The sliding column of a hi-hat stand carries the lower cymbal's seat and sets its height. Accessory clamps fix its outside at 25.4 mm. All heights here are from the floor: a friction clamp grips it from 617 to 640 mm, and two screw tips inside the lower column stop its bottom end at 363 mm.

The seat's plug, 23.1 mm across and 24 mm long, is pushed into the top and has a springy barb, 4 mm high and 2.4 mm wide, centred 19 mm below the tube's end. The cymbal rests 26 mm above that end. It must go down to 820 mm or lower and rise at least 200 mm from there, with the clamp still gripping over its full height. A 300 N stamp presses straight down. The tube travels in a 750 mm bag and gets sweaty; 8,000 a year.

Stock steel tube, 25.4 x 1.2 mm in S235, needs only sawing, one drilled hole, polishing and chrome. Its 23 mm bore holds the plug slightly tight, and 300 N on its 91 mm² of section is just 3.3 MPa.

Length is the one real choice. The travel is set by the neighbours: from the stop at 363 mm to the clamp's foot at 617 mm, 254 mm with full grip. The length only decides where that travel lies. At 356 mm the cymbal sits at 745 mm in the lowest position and 999 mm at the limit of full grip. That is well under the 820 mm asked, still reaches a high player, and fits easily in the bag.

A single 5 mm hole, 19 mm below the top, catches the barb. It goes through one wall only. Both ends stay plain, with no thread in so thin a wall.

The part in CadQuery (millimetres):

```python
"""Upper tube. z = 0 is its bottom end, not the floor; CATCH_Z is measured from its top end."""

import cadquery as cq

UPPER_D = 25.4
TUBE_WALL = 1.2
UPPER_L = 356
CATCH_Z = -19
CATCH_HOLE = 5


def make_ring(outside, bore, height):
    return cq.Workplane("XY").circle(outside / 2).circle(bore / 2).extrude(height)


catch_hole = (
    cq.Workplane("XZ", origin=(0, 0, UPPER_L + CATCH_Z))
    .circle(CATCH_HOLE / 2)
    .extrude(-UPPER_D)
)

tube = make_ring(UPPER_D, UPPER_D - 2 * TUBE_WALL, UPPER_L).cut(catch_hole)

result = tube
```
